A field robot's equipment bay has a front and a rear top rail, 424.8 mm apart between faces, and needs a lengthwise rail at each side to join them. Both neighbours are 38.1 mm high and have an 8.2 mm slot with 4 mm lips, 19.05 mm below their top, with a 7 mm key hole through to it. A 12 mm deck lies across all the tops, so they must be level. Under the rear end a corner bracket, 33 mm wide, takes an M8 screw 19.05 mm from the rear rail's face. When the robot stops hard, its mast loads each side rail with up to 200 N lengthwise. The bay is open to dust and spray. Four rails a year.

A 200 N push or pull is small; what matters is a square joint that comes out level with the neighbours. I take 38.1 mm square T-slot profile in aluminium 6063-T6, the same height as the rails it meets, and saw it to 424.8 mm.

The core is tapped M8, 25 mm deep, at both ends. A screw in each end holds its head behind the neighbour's slot lips, and a key reaches it through the 7 mm hole. No bracket then stands above the rail, and the deck lies flat.

The rail has no cross holes. The bracket under the rear end bolts to a nut in the lower slot, which slides to the 19.05 mm position, so nothing has to be marked out along the bar. Sawing and two tapped holes are the whole job.

The part in CadQuery (millimetres):

```python
"""Bay side rail."""

import cadquery as cq

# 15 series
U = 38.1
SLOT, LIP, ROOM, SHOULDER, DEPTH = 8.2, 4, 20, 6.2, 12.3
CORE, THREAD, END_SCREW = 6.8, 8, 25
PROFILE_R = 3
LINE_W, LINE_DEPTH = 2.4, 0.25  # the fine lines beside each slot of the 15 series
CORNER_VOID, CORNER_VOID_AT = 5, 14.4  # hollows of the 15 series
BAY_L = 501

length = BAY_L - 2 * U
half = U / 2
floor = ROOM / 2 - (DEPTH - SHOULDER)
line = 0.3 * U

side = [
    (half + 1, SLOT / 2),
    (half - LIP, SLOT / 2),
    (half - LIP, ROOM / 2),
    (half - SHOULDER, ROOM / 2),
    (half - DEPTH, floor),
]

# one slot with its two fine lines, on the +X side
slot = cq.Workplane("XY").polyline(side + [(x, -y) for x, y in side[::-1]]).close()
for v in (-line, line):
    slot = slot.polyline(
        [(half - LINE_DEPTH, v), (half + LINE_DEPTH, v - LINE_W), (half + LINE_DEPTH, v + LINE_W)]
    ).close()
slot = slot.extrude(length)

corner_voids = (
    cq.Workplane("XY")
    .rarray(2 * CORNER_VOID_AT, 2 * CORNER_VOID_AT, 2, 2)
    .rect(CORNER_VOID, CORNER_VOID)
    .extrude(length)
    .edges("|Z")
    .fillet(1)
)

rail = cq.Workplane("XY").rect(U, U).extrude(length).edges("|Z").fillet(PROFILE_R)
for angle in (0, 90, 180, 270):
    rail = rail.cut(slot.rotate((0, 0, 0), (0, 0, 1), angle))
rail = rail.cut(corner_voids)
rail = rail.cut(cq.Workplane("XY").circle(CORE / 2).extrude(length))

# tapped core at both ends
end_thread = cq.Workplane("XY").circle(THREAD / 2).extrude(END_SCREW)
rail = rail.cut(end_thread).cut(end_thread.translate((0, 0, length - END_SCREW)))

result = rail
```
